Over the door of a waste cabinet, the top sheet ends in a strip only 33 mm deep in front of a large opening, and people lean on it with 100 N. The part asked for, 2,000 a year, stiffens that edge and gives the door's foam strip, 12 mm high and 352 long, a flat face to lie on. Counted down from the underside of the top, the strip's middle is at 20 mm, the shut door's upper edge at 10 mm, and full bags are drawn out below 33 mm; the cabinet is 430 mm wide inside with 39 mm corner radii, and wet waste passes close by.

A plate on edge is the simplest stiffener that fits under the top; an angle would be stiffer, but needs a bend. I make it 28 mm high, which leaves 5 mm above the bags as they come out. It is 1.5 mm thick. Taken as a beam over the full 430 mm, without help from the top sheet, 100 N in the middle bends it with 10.8 N m; over 196 mm³ that is 55 MPa, about a quarter of what 304 bears.

Its upper corners follow the cabinet's 39 mm inner radius, so it touches top and shoulders all along and can be welded there. The same face serves the door: it reaches 18 mm below the door's upper edge, room for the 12 mm foam strip with 2 mm to spare underneath, 1.75 mm of it flat.

It has no bends and no holes, so laser cutting gives its outline, and it is polished together with the cabinet. The laser alone would leave its lower edge sharp, just where hands and bags pass under it, so both corners of that edge are broken by 0.25 mm, with a brush, before the plate is welded in.

The model, in CadQuery:

```python
"""Header. Heights count up from the ground: the underside of the cabinet's top lies at z = 1044."""

import cadquery as cq

CAB_W = 432
CAB_Z = 285
CAB_TOP = 1045
CAB_R = 40
SKIN = 1
TRIM_T = 1.5
HEADER_H = 28
EDGE_BREAK = 0.25  # brushed onto the lower edge, where hands and bags pass


def cabinet_outline(depth, z0):
    """The cabinet from the front, depth under its skin."""
    height = CAB_TOP - depth - z0
    return (
        cq.Sketch()
        .push([(0, z0 + height / 2)])
        .rect(CAB_W - 2 * depth, height)
        .reset()
        .vertices(">Y")
        .fillet(CAB_R - depth)
    )


top_band = cq.Workplane("XY", origin=(0, 0, CAB_TOP - SKIN - HEADER_H)).box(
    CAB_W, 4 * TRIM_T, 2 * HEADER_H, centered=(True, True, False)
)

header = (
    cq.Workplane("XZ")
    .placeSketch(cabinet_outline(SKIN, CAB_Z))
    .extrude(-TRIM_T)
    .intersect(top_band)
    .faces("<Z")
    .edges("|X")
    .chamfer(EDGE_BREAK)
)

result = header
```
